This housing ends a robot's forearm. It holds the first wrist joint, whose axis is square to the forearm. Heights run along the joint axis from its turning seam.

- **Joint module:** enters from below. Its flange is 73.9 mm across with its face at 40 mm, eight M3 threads on a 66 mm circle from 22.5°, and a 3 mm dowel at 191.25°. Its 58 mm body continues upward. Below the flange, an O-ring at 12 mm seals against a 74 mm bore.
- **Forearm tube:** 80 mm outside, bored to 74.6 mm for 25 mm. Its axis crosses at 53 mm and leaves at 0°, and it starts 49 mm out. Two 4 mm cross pins go through its wall 6 mm from its end, 30° either side of straight down. Wiring passes through it.
- **Drive board:** 64 mm across, with an ear that reaches 36 mm out at 0° and a notch of 5 mm radius round the earth screw, at 86 mm.
- **Cap:** 80 mm across, 76.5 mm spigot from 99 mm up, seal band from 100 mm up, four M2.5 screws on a 71.6 mm circle at 45°.
- **Earth:** an M3 screw on bare metal at 92 mm, 33.3 mm out, 180°.
- **Load:** 28 N m at most, about the joint axis or the tube's. IP54.

1,000 a year.

The part is a hollow tee with rooms wider than their mouths: the branch is 73 mm inside but opens through 64. A sand core can form that, so I cast it in A356 by gravity, treat it to T6, machine the seats and paint it.

Barrel and branch are both 80 mm across, to match tube and cap, and blend smoothly. Walls are 3 to 3.5 mm.

A 4.5 mm web at 40 mm takes the module's flange. Eight M3 screws come down through it from the cap side, so none shows outside. The web carries on across the branch opening; otherwise the flange would be unsupported there.

The branch ends in a 74.5 mm spigot, 24 mm long, for bonding. At 28 N m of twist the epoxy sees about 0.13 MPa. The joint's own 28 N m bends the bond instead, which gives at most about 0.27 MPa. Two 4 mm cross pins set the angle.

Four lugs inside the rim take the cap screws, and a separate cast boss takes the earth.

CAD program (CadQuery, mm):

```python
"""Forearm housing."""

from math import cos, hypot, radians, sin
import cadquery as cq

PRESS = 0.01  # dowels in their reamed holes
TUBE_BOND = 0.05  # epoxy line in the bored end of an arm tube
LEAD = 0.5  # lead-in chamfer
METRIC = {2.5: (0.45, 2.05), 3: (0.5, 2.5)}  # pitch and core
R, AXIS, OUT, RIM = 40, 53, 49, 100
LUG_R = 35.8
CAP_SPIGOT = 38.3
BORE, ROOM, WEB, WEB_BORE, WEB_R, WEB_START, SHOULDER = 37, 36.8, (40, 44.5), 29.5, 33, 22.5, 4  # housing
NECK_R = 32
COUNT, WEB_CLEAR = 8, 3.4  # web screws
BRIDGE_Z = 34
EARTH = (33.3, 180)  # earth screw: radius and angle
CAP_SCREW = (2.5, 20)
CAP_PILOT = 1
LUG_H = 14
DOWEL, DOWEL_ANGLE = (3, 8), 191.25
BOSS_R = 4
BOSS_H = 12
BOSS_DROP = 8
BOSS_SCREW = (3, 8)
MARK = (1.5, 2.5)
SKIRT_MARK = 270
BORED_WALL = 2.7
SPIGOT = 24
TUBE_PIN = (4, 8)
TUBE_PIN_Z = 6
FORE_PINS = (150, 210)


def even(count, start=0):
    return [start + 360 * k / count for k in range(count)]


def spin(angle):
    return cq.Location((0, 0, 0), (0, 0, 1), angle)


def axial(r, z, angles, under=False):
    """Places on a circle that look up, or down from an underside."""
    return [spin(a) * cq.Location((r, 0, z), (1, 0, 0), 180 if under else 0) for a in angles]


def radial(r, z, angles):
    """Places round a barrel that look outward."""
    return [spin(a) * cq.Location((r, 0, z), (0, 1, 0), 90) for a in angles]


def branch(x, z):
    return cq.Location((x, 0, z), (0, 1, 0), 90)


def turned(points, place=None):
    """Revolves a half section about the z axis of a place."""
    solid = cq.Workplane("XZ").polyline(points).close().revolve(360, (0, 0), (0, 1)).val()
    return cq.Workplane(obj=solid.moved(place) if place else solid)


def hole(places, d, depth):
    """A set of like holes that run from their places along -z."""
    points = [(0, 0.2), (d / 2, 0.2), (d / 2, -depth), (0, -depth)]
    return [turned(points, place * spin(50)) for place in places]


def tapped(places, m, thread):
    pitch, core = METRIC[m]
    depth = thread + 2.5 * pitch
    points = [(0, 0.2), (m / 2, 0.2), (m / 2, -thread), (core / 2, -thread), (core / 2, -depth), (0, -depth - 0.3 * core)]
    return [turned(points, place * spin(50)) for place in places]


def tee(r, axis, rim, out):
    """A barrel and a branch of one radius, which run into each other in a tangent blend."""
    reach = min(out - 0.6, r + 12)
    above, below = rim - axis - 0.8, min(reach, axis - 2)
    ribs = []
    for t in map(radians, even(48, 3.75)):
        turn, high = radians(86) * sin(t), (above + below) / 2 * cos(t) + (above - below) / 2 * cos(t) ** 2
        barrel, arm = cq.Vector(cos(turn), sin(turn), 0), cq.Vector(0, r * sin(turn), high).normalized()
        a = barrel * r + cq.Vector(0, 0, axis + high)
        b = arm * r + cq.Vector(hypot(r / 2 * arm.y, reach * arm.z), 0, axis)
        pull = [((b - a) - n * (b - a).dot(n)).normalized() * ((b - a).Length * 0.4) for n in (barrel, arm)]
        ribs.append(cq.Edge.makeBezier([a, a + pull[0], b - pull[1], b]))

    def hoop(points):
        spline = cq.Edge.makeSpline(points, periodic=True, parameters=list(range(len(points) + 1)))
        return cq.Wire.assembleEdges([spline])

    def skin(hoops, ruled=False):
        return [f for f in cq.Solid.makeLoft(hoops, ruled).Faces() if f.geomType() != "PLANE"][0]

    def rims(face):
        closed = [e for e in face.Edges() if e.IsClosed()]
        return [cq.Wire.assembleEdges([e]) for e in sorted(closed, key=lambda e: e.BoundingBox().xmin)]

    blend = skin([hoop([rib.positionAt(k / 6) for rib in ribs]) for k in range(7)])
    root, throat = rims(blend)
    ends = [rib.positionAt(1) for rib in ribs]
    stub = skin([throat, hoop([cq.Vector(out, p.y, p.z) for p in ends])], ruled=True)
    # the barrel's seam lies away from the branch
    drum = cq.Solid.makeCylinder(r, rim).rotate(cq.Vector(0, 0, 0), cq.Vector(0, 0, 1), 135)
    wall = [f for f in drum.Faces() if f.geomType() == "CYLINDER"][0].addHole(root)
    caps = [f for f in drum.Faces() if f.geomType() == "PLANE"]
    end = cq.Face.makeFromWires(rims(stub)[1])
    return cq.Solid.makeSolid(cq.Shell.makeShell([wall, *caps, blend, stub, end]))


# The room in the branch up to its end, and the bore from there out.
# The web bridges it, and carries the joint's torque to the wall.
start, wall, end = 12, ROOM - 0.3, OUT - SHOULDER
bridge = cq.Workplane("XY", origin=(0, 0, BRIDGE_Z)).circle(R - 0.2).extrude(WEB[1] - BRIDGE_Z)
branch_room = turned(
    [(0, start), (wall, start), (wall, end - 2), (wall - 2, end), (NECK_R, end), (NECK_R, OUT), (0, OUT)],
    branch(0, AXIS),
).cut(bridge)

# The hollow T with its web
housing = (
    cq.Workplane(obj=tee(R, AXIS, RIM, OUT))
    .cut(branch_room)
    .cut(turned([(0, 0), (BORE + LEAD, 0), (BORE, LEAD), (BORE, WEB[0]), (WEB_BORE, WEB[0]), (WEB_BORE, WEB[1]),
                 (ROOM, WEB[1]), (ROOM, RIM), (0, RIM)]))
)

# Cap lugs
inside = cq.Workplane("XY").circle(ROOM + 1).extrude(RIM)
cap_lugs = (
    cq.Workplane("XY", origin=(0, 0, RIM))
    .polarArray(LUG_R + 1.3, 45, 360, 4)
    .circle(4.2)
    .extrude(-LUG_H)
    .intersect(inside)
)

# Earth boss, cast on the wall between two web screws, and spot-faced to bare metal
earth_place = axial(EARTH[0], RIM - BOSS_DROP, EARTH[1:])[0]
earth_boss = (
    cq.Workplane(cq.Plane(earth_place))
    .center(BOSS_R, 0)
    .slot2D(4 * BOSS_R, 2 * BOSS_R)
    .extrude(-BOSS_H)
    .intersect(inside)
)

cap_seat = cq.Workplane("XY", origin=(0, 0, RIM - CAP_PILOT)).circle(CAP_SPIGOT).extrude(CAP_PILOT)
housing = housing.union(cap_lugs).union(earth_boss).cut(cap_seat)

# The spigot that is bonded into the forearm tube
spigot_r = R - BORED_WALL - TUBE_BOND
housing = housing.union(
    turned([(NECK_R, 0), (spigot_r, 0), (spigot_r, SPIGOT - LEAD), (spigot_r - LEAD, SPIGOT), (NECK_R, SPIGOT)],
           branch(OUT, AXIS))
)

# Cross pins clock a bonded tube on its spigot while the epoxy cures, and would hold it without.
pin_places = [branch(OUT, AXIS) * spin(180) * p for p in radial(R, TUBE_PIN_Z, FORE_PINS)]

web = WEB[1] - WEB[0]
holes = [
    *hole(axial(WEB_R, WEB[1], even(COUNT, WEB_START)), WEB_CLEAR, web),
    *tapped(axial(LUG_R, RIM - CAP_PILOT, even(4, 45)), CAP_SCREW[0], 8.5),
    *hole(axial(WEB_R, WEB[0], [DOWEL_ANGLE], True), DOWEL[0] + 0.2, web),
    *tapped([earth_place], BOSS_SCREW[0], BOSS_SCREW[1] - 0.5),
    # Half-round notch in the edge of a seam. It lines up with a mark on the link that turns below,
    # when the wrist joint stands at -90 degrees.
    *hole(axial(R, 0, [SKIRT_MARK], True), *MARK),
    *hole(pin_places, TUBE_PIN[0] - 2 * PRESS, TUBE_PIN[1] + 1),
]
for tool in holes:
    housing = housing.cut(tool)

result = housing
```
